The lid of our pump controller is also its air outlet. About 50 m³/h has to leave through it, yet no finger may get in, and someone will lean a hand on it with 150 N.

It drops into a recess 431.4 mm wide, 325 from front to rear and 2 deep. From the recess centre, seen from above with y toward the front:

- ledges 21 mm deep run along the front and rear edges, tapped M2.5 at x ±128, y ±154
- a bar 20 mm wide crosses under the lid at y 0, level with the ledges
- an earth lead needs an M3 screw at x −205.5, y 30.

The side edges have no support. A thermal cut-out on the transformer stands 4 mm below the recess floor. The lid comes off whenever a fuse is changed. It works in clean room air at 0 to 40 °C, with at most 0.1 ohm to earth. Quantity: 400 a year.

Air wants the lid open and the hand wants it solid, so I perforate most of a flat 2 mm aluminium sheet. That thickness fills the recess flush.

There are 92 staggered rows of 44 holes, 3 mm across. Less the 8% over the bar, they open 4048 x 7.07 x 0.92 = 26,300 mm², so 50 m³/h leaves at about 0.0139/0.0263 = 0.5 m/s. The narrowest web is 2.2 mm, just over the sheet's thickness, which is about the least that punches cleanly. A turret punch with a cluster tool makes many holes per stroke.

The holes stop 9.5 mm short of the ledges, so none is blocked there. The plain border is 18 mm at the sides, which gives the earth screw solid metal.

At 430 x 324.2 mm the sheet has 0.7 mm of play at each side and 0.4 mm at front and rear. The screw holes are 3.4 mm for M2.5, which leaves 0.45 mm all round. Between bar and ledge 131.5 mm is unsupported; 150 N there is to be tested. The lid stays unpainted, so the earth screw meets metal.

The part in FreeCAD (millimetres):

```python
"""Top cover."""

import FreeCAD as App
import Part
from FreeCAD import Vector

DEPTH = 360
PANEL_T = 2.5
RAIL_TOP, LEDGE = 15, 2
COVER_W, COVER_D, COVER_T = 430, DEPTH - 2 * (PANEL_T + RAIL_TOP) - 0.8, LEDGE
COVER_SCREW_X, COVER_SCREW_Y = 128, 26
COVER_SCREWS = [(s * COVER_SCREW_X, t * (DEPTH / 2 - COVER_SCREW_Y)) for s in (-1, 1) for t in (-1, 1)]
COVER_EARTH = (-205.5, 30)
VENT_D, VENT_PITCH, VENT_COUNT = 3, (4.3, 6), (92, 44)
CLEAR = {2.5: 2.9, 3: 3.4, 4: 4.5, 5: 5.5, 6: 6.6}

(px, py), (nx, ny) = VENT_PITCH, VENT_COUNT
vents = [((i - (nx - 1) / 2) * px, (j + i % 2 / 2 - (ny - 0.5) / 2) * py) for i in range(nx) for j in range(ny)]
holes = [(p, VENT_D) for p in vents] + [(p, CLEAR[3]) for p in COVER_SCREWS + [COVER_EARTH]]
sheet = Part.makePlane(COVER_W, COVER_D, Vector(-COVER_W / 2, -COVER_D / 2, 0))
# inner wires run clockwise, hence the circles' axis along -z
sheet.cutHoles([Part.Wire(Part.makeCircle(d / 2, Vector(x, y, 0), Vector(0, 0, -1))) for (x, y), d in holes])
cover = sheet.extrude(Vector(0, 0, COVER_T))

result = cover
Part.show(result)
```
